A drone's four landing legs bolt up under the sockets that hold its arms. This piece is the foot between leg and socket. The datum is the socket's inner end on its centre line: X outward, Y across.

- Above it: a flat belly plate under a socket 120 mm long and 70 mm wide.
- Six M6 screws from below, at X = 12, 57 and 102, Y = ±28.
- Leg: a 25 mm square tube of weldable aluminium, centred at X = 78 and 4 mm to one side, left or right by corner. Its sides stand at 45° to X, and it leans 20° outward on its way down.
- Hard landing: 2.2 kN upward through the leg. In flight, up to 0.7 kN downward from the hung payload.
- The frame is heat-treated after joining, then coated.
- 240 a year.

One flat plate serves all four corners if it is symmetrical about X, since the leg's 4 mm offset changes hand. So I keep it plain and laser cut it, with no bends.

6061 welds to the leg and regains strength when the whole frame is solution-treated, quenched and then aged; ageing alone would win back only a part. At 5 mm the plate is a little thicker than the usual wall of such a tube, which helps the fillet weld.

It measures 118 × 76 mm with 8 mm corners, so it backs nearly the whole socket. A landing presses it flat against the belly, and the screws see pull mainly in flight. The leg's lean also pushes the plate inward on landing, with 2.2 × tan 20° = 0.8 kN. Friction holds that: six screws tightened to 5 kN each give 4.5 kN at a coefficient of 0.15. With the tube standing at 45°, its corners point between the screws, which leaves room for their heads beside the weld. The six holes are 6.6 mm and take up some distortion from welding. Quenching warps the frame more than they can take up, so it is straightened on a fixture, with all four plates in line and level, straight after the quench and before ageing, while it is still soft. A 36 mm hole at X = 32 lies clear of leg and screws.

The part in FreeCAD (millimetres):

```python
"""Leg plate. Z = 0 is its underside, not the socket's centre line."""

import FreeCAD as App
import Part
from FreeCAD import Vector

SIDES = (1, -1)
CLEAR = {3: 3.4, 4: 4.5, 5: 5.5, 6: 6.6, 8: 9}  # ISO 273 clearance holes
SOCKET = 70
SOCKET_L = 120
SOCKET_SCREW_XS = (12, 57, 102)
SOCKET_SCREW_Y = 28
FOOT_T = 5
SOCKET_SCREWS = [(x, s * SOCKET_SCREW_Y) for x in SOCKET_SCREW_XS for s in SIDES]

plate = Part.makeBox(SOCKET_L - 2, SOCKET + 6, FOOT_T, Vector(1, -(SOCKET + 6) / 2, 0))
plate = plate.makeFillet(8, [e for e in plate.Edges if e.BoundBox.ZLength > FOOT_T / 2])

holes = [Part.makeCylinder(CLEAR[6] / 2, FOOT_T + 2, Vector(x, y, -1)) for x, y in SOCKET_SCREWS]
holes.append(Part.makeCylinder(18, FOOT_T + 2, Vector(32, 0, -1)))
plate = plate.cut(holes)

result = plate
Part.show(result)
```
